- A hand latch on the front of a vacuum lock. It keeps the vented lid on its seal against gas springs; pulled toward the operator, it frees the lid. 40 a year.
- Datum: the pivot, an M6 screw running left to right.
- Pivot bracket: lugs 54.6 mm apart, with 6.4 mm holes for the screw and a wave washer, 0.5 mm thick, at one side. Its base lies 10.3 mm behind the pivot, reaches 13 mm below it and should stop the latch after 25°.
- Catch on the lid: a bar whose top is 71 mm above the pivot with the lid fully down. It reaches from 7 mm before the pivot to 18 mm behind.
- A lid that only rests on its seal stands 1.0 mm high. The latch must hold it at 0.8.
- The lid's top is 84 mm above the pivot; the hand comes from above.
- Load: 125 N upward, from the springs and 10 mbar of venting pressure, and on top of it the push of the squeezed seal, 1.8 m of 4 mm FKM cord.

The hook's height is what counts. Its underside lies 71.4 mm above the pivot, 0.4 over the catch. Under load the M6 screw rises 0.2 mm in the lugs' 6.4 mm holes and the latch 0.2 more on the screw, so the hook holds the lid at 0.8, pressed 0.2 mm into its seal. At 71.8 mm it would let the lid stand 1.2 high, clear of its seal. The screw is pushed up in the lugs as it is tightened; clamped low, it could hold the lid 0.4 lower. A ramp at the hook's tip, 5 mm long and 1.5 high, then catches the lid while it still stands 1.0 high and draws it down. But the hook swings lowest over the catch's front edge, 7 mm before the pivot: there it would press the lid down to 0.46, 0.54 into the seal, before letting it up to 0.8. So the catch's designer is asked to bevel its top, 0.5 mm down over its front 5 mm; the lid then goes no lower than 0.77. A 7 mm relief in the hook's corner clears the catch's edge.

The latch is milled from 6061 and powder coated. It is 54 mm wide, which leaves 0.6 mm between the lugs for the washer. A coat of about 0.08 mm on each side would leave only 0.44, too little for the washer's 0.5, so both sides are masked for 20 mm round the pivot. The pivot hole and the hook's underside stay bare too: coated, they would hold the lid 0.16 lower. The profile is cut from both sides.

Above the lid it runs on to a hollow of 40 mm diameter for the fingers, about 110 mm over the lid's top. The foot reaches 13 mm below the pivot, and a flat on it meets the bracket's base at 25°, from 9 mm behind the pivot at 5.1 below it to 5.3 behind at 13 below. That bears 9.5 mm below the pivot, so the pivot's 0.4 of play lets the latch go only about 2.5° further. A foot 9 mm long with a corner rounded by 5 mm would not surely stop it: it would bear only 1.9 mm below the pivot and overlap the base by at most 0.36 mm, less than the play, so a firm pull could take it past.

The load is slight: beside the hook 12 x 54 mm remain. Squeezed by 0.2 mm, the seal pushes back with about 0.33 N/mm, 600 N over its 1.8 m. Even if the hook took all of that with the 125 N, 725 N on a 16 mm lever would give about 10 MPa, and 6061-T6 yields at 240.

CAD program (build123d, mm):

```python
"""Lid latch."""

from build123d import *

CUT = Mode.SUBTRACT
WAY = {"+x": (1, 0, 0), "-x": (-1, 0, 0), "+y": (0, 1, 0), "-y": (0, -1, 0), "+z": (0, 0, 1), "-z": (0, 0, -1)}


def point(along, spot, level):
    u, v = spot
    return {"x": (level, u, v), "y": (u, level, v), "z": (u, v, level)}[along[-1]]


def extent(pair):
    return pair[1] - pair[0]


LOCK_Y = (-367, 245)
LATCH_PLAY = 0.4  # under load the pivot's own play adds 0.4
LATCH_RAMP = (5, 1.5)
LATCH_X = 27
LATCH_PIVOT = (LOCK_Y[0] - 18, 127)
CATCH_OUT, CATCH_Z = 25, (186, 198)


def span(size):
    return sorted(size) if isinstance(size, (tuple, list)) else (-size, size)


def across(along, reach):
    return Plane(point(along, (0, 0), span(reach)[0]), WAY["+y" if along == "x" else "+x"], WAY["-y" if along == "y" else "+" + along])


def pull(sketch, along, reach, mode):
    extrude(sketch, extent(span(reach)), dir=WAY["+" + along], mode=mode)


def prism(along, points, reach, mode=Mode.ADD):
    """An extruded polygon; a third number rounds that corner."""
    with BuildSketch(across(along, reach)) as outline:
        Polygon(*[p[:2] for p in points], align=None)
        for u, v, r in [p for p in points if len(p) == 3]:
            fillet(outline.vertices().sort_by_distance((u, v, 0))[0], r)
    pull(outline.sketch, along, reach, mode)


def rods(along, spots, d, reach, mode=Mode.ADD):
    with BuildSketch(across(along, reach)) as outline:
        with Locations(*spots):
            Circle(d / 2)
    pull(outline.sketch, along, reach, mode)


def holes(along, spots, d, reach):
    rods(along, spots, d, reach, CUT)


with BuildPart() as latch:
    hook, throat = CATCH_Z[1] - LATCH_PIVOT[1] + LATCH_PLAY, LOCK_Y[0] - CATCH_OUT - LATCH_PIVOT[0]
    front = [(-20, -13, 4), (-20, 78, 20), (-4, 135, 40), (0, 163, 16), (-17, 181, 4), (-17, 201, 3)]
    back = [(11, 192), (31, 198), (40, 197, 3), (41, 185, 8), (18, 162, 16), (11, 133, 40), (-2, 88, 4)]
    under = [(7, hook + 6), (7, hook + LATCH_RAMP[1]), (7 - LATCH_RAMP[0], hook), (throat, hook), (throat, 53, 4), (1, 45, 4), (1, 33, 4), (throat, 23, 4), (throat, 13, 4), (9, 8, 5), (9, -5.07), (5.3, -13)]  # ends in the flat that stops on the bracket's base at 25 degrees
    prism("x", front + back + under, LATCH_X)
    holes("x", [(11, 197)], 40, LATCH_X)  # finger hollow
    holes("x", [(throat + 2.4, hook - 2.4)], 7, LATCH_X)  # clears the catch's edge
    holes("x", [(0, 0)], 6.4, LATCH_X)  # no coat in here, on the sides for 20 mm round it or under the hook

result = latch.part
```
